In a small robot car each gearmotor is held by two of these, one on each side of its gearbox. Heights are from the wheel axle.
- Gearbox: 22 mm high, centred on the axle's height, with two 3 mm bolts across it at ±8.75, both 20.5 mm from the axle toward the car's middle.
- Lower deck: underside at −18, nominally 3 mm thick but 2.7 to 3.3 in practice. Its opening for this piece is 3.4 × 12.2 mm; the outer ones are open to the deck's edge.
- A rubber pad lies between deck and gearbox and gives a little.
- Upper deck: underside at +14.
- Floor at −33; the car must cross an 8 mm strip.
- The car's weight hangs from the gearbox through this piece. Worst pull on one: 13 N, stalled in a turn.
- 8,000 a year, fitted by hand.

The deck has to hang from the gearbox, so the bracket is a T pushed up through the deck from below, and its head carries the deck without glue or screws. It is laser-cut from 3 mm acrylic, which fits the 3.4 mm opening.

The stem is 12 mm wide and ends 0.5 mm under the upper deck. The head is 18 mm wide and 4 mm deep, so it overlaps the deck by 2.9 mm at each side of the 12.2 mm opening. Its underside is at −22, which leaves 11 mm above the floor for the 8 mm strip.

The bolt holes are 3.4 mm wide and 4.2 long, upright. That gives the bolts 0.6 mm each way to take up the deck's and the pad's thickness, so they go in without force. Across a hole 8.6 × 3 mm remain, and 13 N make 0.5 MPa.

The model, in CadQuery:

```python
"""Motor bracket. A T whose head lies under the lower deck; the origin is level with the axle."""

import cadquery as cq

SHEET = 3
LOWER_Z, DECK_GAP = 15, 29
LOWER_TOP = LOWER_Z + SHEET
UPPER_Z = LOWER_TOP + DECK_GAP
M3_LASER = 3.4
TYRE_D = 66
AXLE_Z = TYRE_D / 2
BOLT_PITCH = 17.5
BRACKET_W, BRACKET_HEAD, BRACKET_SLIDE = 12, 18, 0.8  # the bolt holes are long, to take up the thickness of deck and pad

under, top = LOWER_Z - AXLE_Z, UPPER_Z - AXLE_Z - 0.5

stem = (
    cq.Workplane("XY", origin=(0, (under + top) / 2, 0))
    .rect(BRACKET_W, top - under)
    .extrude(SHEET)
    .edges("|Z and >Y")
    .fillet(3)
)
head = (
    cq.Workplane("XY", origin=(0, under - 2, 0))
    .rect(BRACKET_HEAD, 4)
    .extrude(SHEET)
    .edges("|Z")
    .fillet(1)
)
slots = (
    cq.Workplane("XY")
    .rarray(1, BOLT_PITCH, 1, 2)
    .slot2D(BRACKET_SLIDE + M3_LASER, M3_LASER, 90)
    .extrude(SHEET)
)

result = stem.union(head).cut(slots)
```
